- Six small toothed pulleys in a robot's forearm each leave the outer side of their belt track open, so that the belt can be slid on. This part closes it.
- The pulleys turn at up to 6,100 rpm, both ways. The belt's back runs on a diameter of up to 20.5 mm.
- Each pulley has a keyed 8 mm bore. Its shaft ends 1 mm below the pulley's end face and has an M3 thread in its middle.
- The part must also keep the pulley from sliding off its shaft.
- A fixed lid lies 4 mm or more above the pulley's end face.
- It comes off at every belt change.
- 9,000 a year. Dry, indoors.

One disc can do both jobs. Clamped by a screw in the shaft's end, it presses on the pulley, because the shaft stops 1 mm short, and its rim guides the belt.

The diameter is 22 mm, so it stands 0.7 mm above the belt's back. The thickness comes from the lid: 1.21 mm of sheet and a 1.65 mm button head take 2.9 of the 4 mm. The 3.2 mm hole leaves the M3 screw 0.1 mm all round, which keeps the disc nearly central at speed.

Turning 9,000 discs a year would waste time on a shape with no steps. They are laser cut from DC01 sheet, tumbled so that the edge doesn't fray the belt, and zinc plated. The disc is the same on both faces, so it can't be fitted the wrong way round.

CAD program (CadQuery, mm):

```python
"""Belt flange."""

import cadquery as cq

FLANGE_SHEET = 1.21

result = cq.Workplane("XY").circle(11).circle(3.2 / 2).extrude(FLANGE_SHEET)
```
